The moving end of a cable carrier has to be held above the top of a robot's vertical arm. Take the centre of the arm's top edge, on its rear face, as datum.

- The arm has M6 threads 13 and 38 below the datum.
- The carrier's end link has two M6 threads, 48 left of centre ±20 and 137.5 up. Its rear face is in the plane of the arm's.
- A fitting on the arm's top, 20 high, stands out behind this plane beyond 30 either side of centre.
- Guide blocks, 34 apart, come up behind the arm to 42 below the datum, and higher in an overrun.
- A belt runs 16 behind the plane, and its pulley's flanges come to 14 behind it. The belt's clamp, on the arm's rear face, reaches up to 56 below the datum.

Chain and lines weigh about 2 kg and are shaken at up to 60 m/s² vertically and 11 m/s² fore and aft. 120 a year.

Arm and end link share one plane, so a flat plate joins them without a bend. It is 4 mm S235, laser-cut and powder-coated, and with screw heads it stays well inside the 14 mm to the belt's pulley.

The foot is 30 mm wide and passes between the guide blocks with 2 mm each side. It ends 50 mm below the datum, 6 mm above the belt's clamp. It keeps its width up to about 37 mm above the arm, clear of the fitting on top, and only then widens to the left, to 96 mm, to reach both link screws.

Fore-and-aft shaking bends the thin plate: 2 kg x 11 m/s² = 22 N at 150 mm above the upper arm screw. Across that screw's hole the stress is about 53 MPa. The vertical load, with the weight, is 2 kg x (60 + 9.8) m/s² = 140 N. It acts in the middle of the 36 mm deep chain, 20 mm in front of the plate's middle and 48 mm to its side, and adds 45 + 11 MPa in bending and 2 MPa directly. Together that is about 111 MPa, less than half the steel's 235 MPa. Rounded corners leave no sharp points near the lines; the laser-cut edges must be deburred before coating.

CAD program (CadQuery, mm):

```python
"""Carrier horn. Holds the cable carrier's moving end over the arm.

Seen from the front, x runs right, y up and z forward. The origin is on the plate's rear face, 4 mm behind the brief's datum.
"""

import cadquery as cq

CLEAR = {3: 3.2, 4: 4.5, 5: 5.5, 6: 6.6, 8: 9, 10: 11, 12: 13.5, 16: 17.5, 20: 22}
BRACKET = 4
LOWER_Z1 = 2490
HEAD_INLET = (-48, 10)
LIFT_CARRIER_PITCH, LIFT_CARRIER_MOVING = 45, 8
END_SCREWS = (-20, 20)
LIFT_BOW_Z = 2965
LIFT_CARRIER_X = HEAD_INLET[0]
HORN_SCREWS, HORN_FOOT = [(0, LOWER_Z1 - 13), (0, LOWER_Z1 - 38)], (30, 50)


def end_link(pitch, links):
    """From a carrier's bow to the screws of its end link."""
    return (links - 0.5) * pitch


anchor = LIFT_BOW_Z - end_link(LIFT_CARRIER_PITCH, LIFT_CARRIER_MOVING) - LOWER_Z1
half, foot, left, top = HORN_FOOT[0] / 2, -HORN_FOOT[1], LIFT_CARRIER_X - 33, anchor + 20

# Corners (x, y, radius)
corners = [(-half, foot, 3), (half, foot, 3), (half, top, 20), (left, top, 5), (left, 120, 10), (-half, 45, 20)]
screws = [(x, z - LOWER_Z1) for x, z in HORN_SCREWS] + [(LIFT_CARRIER_X + x, anchor) for x in END_SCREWS]

piece = cq.Workplane("XY").polyline([(x, y) for x, y, _ in corners]).close().extrude(BRACKET)
for x, y, radius in corners:
    corner = cq.selectors.NearestToPointSelector((x, y, BRACKET / 2))
    piece = piece.edges("|Z").edges(corner).fillet(radius)

result = (
    piece.faces(">Z")
    .workplane(origin=(0, 0, BRACKET))
    .pushPoints(screws)
    .hole(CLEAR[6])
)
```
